On each side of a slope mower an upright bracket stands on a 30 mm wide frame rail and holds two parts of the deck lift. Take the front crank's pivot as datum: the rail's top is 171 mm below it. The crank's journal is clamped to the bracket by an M10 bolt, and must be able to shift 2 mm either way along the machine, because frame and deck are weldments. An electric actuator's fixed eye turns on a shoulder screw with an M8 thread, 62.4 mm behind the pivot and 3 mm above it. The actuator's centreline runs 11.6 mm off the bracket's face. Its body is 44 mm wide and begins 14 mm from the eye's centre, so it crosses the bracket's plane and the plate must end short of it. It pushes with up to 1,500 N, to the rear and 21 degrees upward, so the bracket is pressed forward and down. Grass and rain reach it. We build 1,000 a year.

Both joints lie in one upright plane, so a flat plate welded to the rail will do: 7.94 mm S235, laser cut. That thickness also gives the M8 eye screw a full thread, so no nut is needed behind it. The pivot hole is a slot 11 mm wide with 4 mm between centres, which gives the 2 mm shift either way. The plate ends 12 mm behind the eye, which leaves 1.6 mm to the actuator's body.

The foot is 118 mm long, to resist 1,400 N acting 174 mm above the rail. A window between the two fastenings and the foot saves weight and leaves two legs, the rear one 22 mm wide.

That leg is the weak place. If it takes half the push, bending at its end is 700 N × 60 mm / 640 mm³ = 66 MPa. The actuator's offset from the plate twists it as well, so a first bracket should be load-tested at 1,500 N. The window's corners have 12 mm radii to keep the stress from peaking there.

The part in CadQuery (millimetres):

```python
"""Lift bracket. Stands on the rail with the front crank's pivot at its origin, and takes the actuator's fixed eye.

It is drawn lying flat: x points to the machine's rear, and y up.
"""

import math
import cadquery as cq

PLATE = 7.94
CLEAR = {3: 3.4, 4: 4.5, 5: 5.5, 6: 6.6, 8: 9, 10: 11}  # clearance holes
SPROCKET_Y = 210
TUBE_H = 50
RAIL_Z = 203
RAIL_TOP = RAIL_Z + TUBE_H / 2
PIVOT_Z, FRONT_PIVOT_Y, REAR_PIVOT_Y = 399, -110, SPROCKET_Y
CRANK_ARM, LIFT, STUB_R, STUB_ANGLE = 150, 130, 104, 85
SWING = 2 * math.degrees(math.asin(LIFT / 2 / CRANK_ARM))


def polar(r, angle):
    a = math.radians(angle)
    return cq.Vector(r * math.cos(a), r * math.sin(a), 0)


STUB = polar(STUB_R, STUB_ANGLE)
RETRACTED, STROKE = 195, 90
PUSH = polar(1, STUB_ANGLE + SWING / 2 - 90)  # along the actuator
EYE = cq.Vector(REAR_PIVOT_Y, PIVOT_Z, 0) + STUB - PUSH * (RETRACTED + STROKE)
PIVOT_SHIFT = 2

low, eye = RAIL_TOP - PIVOT_Z, EYE - cq.Vector(FRONT_PIVOT_Y, PIVOT_Z, 0)

plan = (
    cq.Workplane("XY")
    .polyline([(-44, low), (eye.x + 12, low), (eye.x + 12, eye.y + 13), (-18, 18)])
    .close()
    .extrude(PLATE)
    .edges("|Z")
    .edges("not <Y")
    .fillet(12)
)
window = (
    cq.Workplane("XY")
    .polyline([(-16, low + 24), (eye.x - 10, low + 24), (eye.x - 10, -26), (4, -26)])
    .close()
    .extrude(PLATE)
    .edges("|Z")
    .fillet(12)
)
holes = (
    cq.Workplane("XY")
    .slot2D(2 * PIVOT_SHIFT + CLEAR[10], CLEAR[10])
    .moveTo(eye.x, eye.y)
    .circle(4)  # M8
    .extrude(PLATE)
)
bracket = plan.cut(window).cut(holes)

result = bracket
```
